- Houses a motor's speed controller on a drone arm, and carries the motor's lid above it. 600 a year.
- Datum: the rotor axis, and the arm clamp's flat top, 42 mm wide and reaching 44 mm each way along the arm.
- Into the clamp go four M4 screws, 34 mm inboard and 20 mm outboard, 17.5 mm either side. A fifth, on the centre line 20 mm outboard, locates the arm tube.
- A 25 mm lead bush rises on the centre line, 2 mm inboard.
- The lid takes six M3 screws from below: 84 and 30 mm inboard and 36 mm outboard, 27.5 mm either side.
- The controller, 66 × 44 × 13 mm, hangs centred under the lid, from 86 to 20 mm inboard.
- Thrust of 260 N and 12 N m of motor torque pass through.
- Soot and spray must stay out, and each closed case is leak-tested.

Because thrust passes through the case, it is structure as well as cover. I mill it from 6061-T6 as an open tray of 136 × 64 × 18 mm, with 2 mm walls and a 2.5 mm floor. The two outboard clamp screws take most of the thrust: 260 × 34 ÷ 54 ÷ 2 = 82 N each.

The pocket is 15.5 mm deep, which leaves 2.5 mm under the controller. The two inboard clamp screws have their heads there, so I use button heads: 2.2 mm high, they clear it by 0.3 mm. The long walls thicken into posts round the six lid screws. Between posts the pocket is 47 mm wide, 1.5 mm clear of the controller on each side; elsewhere it opens to 60 mm. The lid screws stand outside the 42 mm clamp, so a key reaches them from below.

An M3 port in the outboard end serves the leak test, and a screw then shuts it. Left unsealed, the case can't pass that test: the lead bush's 22 mm bore is open to the arm tube round the leads, and air gets out past the five clamp screws in their 4.5 mm holes. So, before the lid goes on with sealant, I run neutral-cure silicone round the bush's flange and the five screw heads, no higher than the heads, because the controller hangs 0.3 mm above two of them. A split rubber bung, 22 mm across and 8 mm long, then plugs the bush, bedded in the same silicone. It has two 5.5 mm holes for the power leads, one of 3 mm for the signal lead and one of 2.5 mm for the lamp's. While the silicone is wet, the leads' spare length is drawn back into the arm as the lid comes down. The case then stands for a day with its port open, to cure before the test. The pocket's end corners have a 4.5 mm radius, so an 8 mm cutter can sweep them.

The model, in CadQuery:

```python
"""Controller case."""

import cadquery as cq

CLEAR = {3: 3.4, 4: 4.5, 5: 5.5, 6: 6.6}
WIRE_HOLE_X, WIRE_HOLE_D = -2, 25  # its bush lets an XT90 plug through; a split bung then seals it round the leads
POD_KEY_X = 20
CASE_X0, CASE_X1, CASE_W, CASE_H, CASE_WALL, CASE_FLOOR = -92, 44, 64, 18, 2, 2.5
TEST_PORT = (20, 12.5)  # in the case's outer end; a screw shuts it after the leak test
CASE_SCREWS = [(x, y) for x in (-34, 20) for y in (-17.5, 17.5)]  # button heads, with silicone round them
LID_SCREWS = [(x, y) for x in (-84, -30, 36) for y in (-27.5, 27.5)]

near, far, post = CASE_W / 2 - CASE_WALL, LID_SCREWS[1][1] - 4, 5
x0, x1, x2 = [x for x, _ in LID_SCREWS[::2]]
half = [(CASE_X0 + CASE_WALL, far), (x0 + post, far), (x0 + post + 6, near), (x1 - post - 6, near), (x1 - post, far),
        (x1 + post, far),
        (x1 + post + 6, near), (x2 - post - 6, near), (x2 - post, far), (CASE_X1 - CASE_WALL, far)]


def post_corner(edge):
    """Whether an upright edge of the cavity is a corner of a screw post."""
    c = edge.Center()
    return x0 < c.x < x2 and abs(c.y) < near - 1


cavity = (
    cq.Workplane("XY", origin=(0, 0, CASE_FLOOR))
    .polyline(half + [(x, -y) for x, y in half[::-1]])
    .close()
    .extrude(CASE_H)
)
cavity = cavity.edges("|Z").filter(post_corner).fillet(2)
cavity = cavity.edges("|Z").filter(lambda e: not post_corner(e)).fillet(4.5)

case = (
    cq.Workplane("XY", origin=((CASE_X0 + CASE_X1) / 2, 0, 0))
    .rect(CASE_X1 - CASE_X0, CASE_W)
    .extrude(CASE_H)
    .edges("|Z")
    .fillet(6)
    .cut(cavity)
)
for d, points in ((CLEAR[3], LID_SCREWS), (CLEAR[4], [*CASE_SCREWS, (POD_KEY_X, 0)]), (WIRE_HOLE_D, [(WIRE_HOLE_X, 0)])):
    case = case.faces(">Z").workplane(origin=(0, 0, CASE_H)).pushPoints(points).hole(d)

result = (
    case.faces(">X")
    .workplane(origin=(CASE_X1, 0, 0))
    .pushPoints([TEST_PORT])
    .hole(3, 3 * CASE_WALL)
)
```
